This shaft turns the work in a wood lathe. Measured forward from the front bearing's front face, two bearings (40 mm bore, 18 mm wide) end at 0 and -253 mm with a spacer tube between their inner rings, an M40 x 1.5 locknut 9 mm thick follows the rear one, and a pulley with 30 mm bore and 8 mm key fills -325 to -282 mm. A 45 mm lip seal sits at 11 to 19 mm, and chucks seat at 75 mm on an M33 x 3.5 nose, 32 mm long, with a 34 mm register 9 mm long; a set screw 12.5 mm beyond the seat keeps them on in reverse, and a spanner must hold the shaft. Loads are 200 N sideways 65 mm beyond the seat, 840 N of belt pull at -298.5 mm, 2,400 N of thrust and 30 N m; ten a year.

The bores and the chuck nose fix most diameters, so the stress only needs checking. The thinnest place is the 28 mm groove that takes the set screw: 200 N × 56 mm = 11 N m gives about 5 MPa, and 30 N m at most 7 MPa of shear. The belt bends the 30 mm tail with 840 N × 16.5 mm = 14 N m, or 5 MPa. C45 is chosen for its wear at thread and key. A 48 mm collar, 6 mm long, stands against the front inner ring, and the locknut clamps both rings and the spacer against it; 2,400 N on the collar's face is 4 MPa. Between the seats the shaft is 39.4 mm, so the front ring is pushed over short lands only. Both bearing seats, the register and the chuck's seat are turned in one chucking, because their alignment decides the run-out. Two flats, 41 mm across, lie just behind the chuck's seat for the spanner. Each runs out toward the seal in a slope 6 mm long, because a square step 2 mm high could cut the lip as the seal goes on over the nose. For the same reason the rim of the chuck's seat tapers from 45 to 41.5 mm over 4 mm; with the edges of both polished, the seal needs no sleeve.

The model, in CadQuery:

```python
"""Headstock shaft, along z with its nose up.

The front bearing's front face lies at z = 270; names that end in _Y are places along z.
"""

import cadquery as cq

BOTH = (-1, 1)
LEAD_IN = 0.5
HEAD_L = 270
BEARING_BORE = 40
BEARING_W = 18
SEAT_DEEP = 17
SPOT_DEEP = 1
FRONT_BEARING_Y, REAR_BEARING_Y = HEAD_L - SPOT_DEEP - SEAT_DEEP, SPOT_DEEP + SEAT_DEEP - BEARING_W - 1  # the rear one floats
SHOULDER_Y = FRONT_BEARING_Y + BEARING_W
SHAFT_D, SHAFT_COLLAR_D, SHAFT_END_D, SHAFT_END_Y, SHAFT_STEP_Y, SHAFT_NOSE_Y = 45, 48, 30, -55, -12, 345
NOSE_THREAD = 33
NOSE_THREAD_L = 32
FLATS_L = 17
FLATS_AF = 41
FLATS_SLOPE_L = 6  # the flats run out toward the seal in a slope, up which its lip can slide
RIM_D, RIM_L = 41.5, 4  # the rim of the chuck's seat tapers, to spread the lip as the seal goes on over the nose
REGISTER_D, REGISTER_L, REGISTER_PLAY = 34, 9, 0.04  # DIN 800: the plain register behind the thread centres what is screwed on
NOSE_GROOVE_D, NOSE_GROOVE_L = 28, 7  # a set screw in the thread's relief keeps the chuck on when the shaft reverses
NOSE_THREAD_Y = SHAFT_NOSE_Y + REGISTER_L + NOSE_GROOVE_L
KEY_W, KEY_L, KEY_DEEP = 8, 32, 4


def turn(profile):
    """Revolves (diameter, z) points about z."""
    return cq.Workplane("XZ").polyline([(d / 2, z) for d, z in profile]).close().revolve(360, (0, 0, 0), (0, 1, 0))


SHAFT_SEAT_END = REAR_BEARING_Y + BEARING_W + 2
SHAFT_TAIL = [(SHAFT_END_D - 2, SHAFT_END_Y), (SHAFT_END_D, SHAFT_END_Y + 1), (SHAFT_END_D, SHAFT_STEP_Y), (BEARING_BORE - 2, SHAFT_STEP_Y), (BEARING_BORE, SHAFT_STEP_Y + 1),
              (BEARING_BORE, SHAFT_SEAT_END), (BEARING_BORE - 0.6, SHAFT_SEAT_END + 2), (BEARING_BORE - 0.6, FRONT_BEARING_Y - 4), (BEARING_BORE, FRONT_BEARING_Y - 2),
              (BEARING_BORE, SHOULDER_Y), (SHAFT_COLLAR_D, SHOULDER_Y)]
SHAFT_NOSE = [(SHAFT_COLLAR_D, SHOULDER_Y + 6), (SHAFT_D, SHOULDER_Y + 6), (SHAFT_D, SHAFT_NOSE_Y - RIM_L), (RIM_D, SHAFT_NOSE_Y), (REGISTER_D - REGISTER_PLAY, SHAFT_NOSE_Y),
              (REGISTER_D - REGISTER_PLAY, SHAFT_NOSE_Y + REGISTER_L - LEAD_IN), (NOSE_THREAD, SHAFT_NOSE_Y + REGISTER_L)]
SHAFT_RELIEF = [(NOSE_GROOVE_D, SHAFT_NOSE_Y + REGISTER_L), (NOSE_GROOVE_D, NOSE_THREAD_Y), (NOSE_THREAD, NOSE_THREAD_Y)]
SHAFT_TIP = [(NOSE_THREAD, SHAFT_NOSE_Y + NOSE_THREAD_L - 2.5), (NOSE_GROOVE_D, SHAFT_NOSE_Y + NOSE_THREAD_L)]
KEY_Y = SHAFT_END_Y + KEY_L / 2 + 1.5

shaft = turn([(0, SHAFT_END_Y), *SHAFT_TAIL, *SHAFT_NOSE, *SHAFT_RELIEF, *SHAFT_TIP, (0, SHAFT_NOSE_Y + NOSE_THREAD_L)])
keyway = cq.Workplane("YZ").workplane(offset=SHAFT_END_D / 2 - KEY_DEEP).center(0, KEY_Y).slot2D(KEY_L, KEY_W, 90).extrude(KEY_W)
shaft = shaft.cut(keyway)

# spanner flats; their slopes are drawn twice as long, to end clear of the shaft
flat, clear = FLATS_AF / 2, SHAFT_D - FLATS_AF / 2
for s in BOTH:
    shaft = shaft.cut(
        cq.Workplane("XZ")
        .polyline([(s * flat, SHAFT_NOSE_Y), (s * flat, SHAFT_NOSE_Y - FLATS_L), (s * clear, SHAFT_NOSE_Y - FLATS_L - 2 * FLATS_SLOPE_L), (s * clear, SHAFT_NOSE_Y)])
        .close()
        .extrude(SHAFT_D, both=True)
    )

result = shaft
```
